- Holds two 3 mm lamps, one over the other, at the edge of a circuit board, and keeps them in line with two holes in a front panel.
- Datum: on the board's face, 3.34 behind the panel's inner face; x runs away from the panel.
- Panel holes: 3 mm, at heights 7.5 and 2.5. Lamp tips stand at x −2.3.
- Lamps: body 2.9 across and 5.3 long, then a rim 3.2 across and 1 thick. The 0.4 leads leave the rear and turn down into board holes on the centre line, at x 14 and 11.46 (upper lamp), 8.92 and 6.38 (lower lamp).
- A metal cage stands 3.05 to one side of the centre line.
- The lamps' light must not mix. Electronics fire rules apply.
- 200,000 needed a year.

With the tips at x −2.3 and bodies 5.3 long, the rims must stop at x 3. So the front wall is 3 thick, and the lamps go in from behind until their rims meet it.

The material is black flame-retardant nylon, PA6 V0, injection moulded. A slide from the rear forms the room and both seats. Each seat is 2.95 across with four ribs that stand in to 2.7, so they are 0.2 tight on the lamp and take up its tolerance. The solid wall between the seats parts the colours there; stray light at the free tips and through the shared room behind needs a check.

The sleeve is 15 long, which covers the last lead at x 14, 4.9 wide, which clears the cage, and 10 high. Its walls are 0.6 to 0.8, and the room widens toward the rear with 0.5° of draft; even at its narrow end, 3.3, the rims pass.

A 0.5 slot in the floor, open at the rear with a flared lead-in, keeps all four leads in line for the board.

The model, in CadQuery:

```python
"""Lamp holder. A sleeve with a slotted floor; the two lamps are pressed into its front wall from behind, up to their rims."""

from math import radians, tan
import cadquery as cq

HOLDER, HOLDER_WALL, HOLDER_R, DRAFT, ROOF_NOTCH = (15, 4.9, 10), 0.6, 1.6, 0.5, (1.3, 1)
LED_SEAT, SEAT_D, RIB_D, RIB_R = 3, 2.95, 2.7, 0.25  # the ribs are 0.2 tight on the lamp
LEAD_SLOT = 0.5  # in the floor: it keeps all four leads in line
LEAD = 0.4
GREEN_Z, YELLOW_Z = 7.5, 2.5
YELLOW_LEADS = (8.92, 6.38)
AHEAD = (False, True, False)


def holder_block():
    return (
        cq.Workplane("XY")
        .rect(*HOLDER[:2], centered=AHEAD[:2])
        .extrude(HOLDER[2], taper=DRAFT)
        .edges("|X and >Z")
        .fillet(HOLDER_R)
    )


def holder_seats():
    """The lamps' seats, each with four crush ribs"""
    ribs = (
        cq.Workplane("YZ")
        .polarArray(RIB_D / 2 + RIB_R, 45, 360, 4)
        .circle(RIB_R)
        .extrude(2 * LED_SEAT)
    )
    seat = cq.Workplane("YZ").circle(SEAT_D / 2).extrude(2 * LED_SEAT).cut(ribs)
    return seat.translate((0, 0, GREEN_Z)).union(seat.translate((0, 0, YELLOW_Z)))


def holder_room():
    """The room behind the seats, which widens toward the open rear"""
    length, width, height = HOLDER
    profile = (
        cq.Sketch()
        .rect(height - 2 * HOLDER_WALL, width - 2 * (HOLDER_WALL + height * tan(radians(DRAFT))))
        .vertices()
        .fillet(HOLDER_R - HOLDER_WALL)
    )
    return (
        cq.Workplane("ZY", origin=(length, 0, height / 2))
        .placeSketch(profile)
        .extrude(length - LED_SEAT, taper=DRAFT)
    )


length, _, height = HOLDER
slot = (
    cq.Workplane("XY", origin=(YELLOW_LEADS[1] - LEAD, 0, 0))
    .rect(length, LEAD_SLOT, centered=AHEAD[:2])
    .extrude(YELLOW_Z)
)
lead_in = cq.Workplane("XY", origin=(length, 0, 0)).polygon(4, 4 * LEAD_SLOT).extrude(YELLOW_Z)
notch = cq.Workplane("XY", origin=(length - ROOF_NOTCH[0], 0, GREEN_Z)).box(*ROOF_NOTCH, height, centered=AHEAD)

result = (
    holder_block()
    .cut(holder_room())
    .cut(holder_seats())
    .cut(slot)
    .cut(lead_in)
    .cut(notch)
)
```
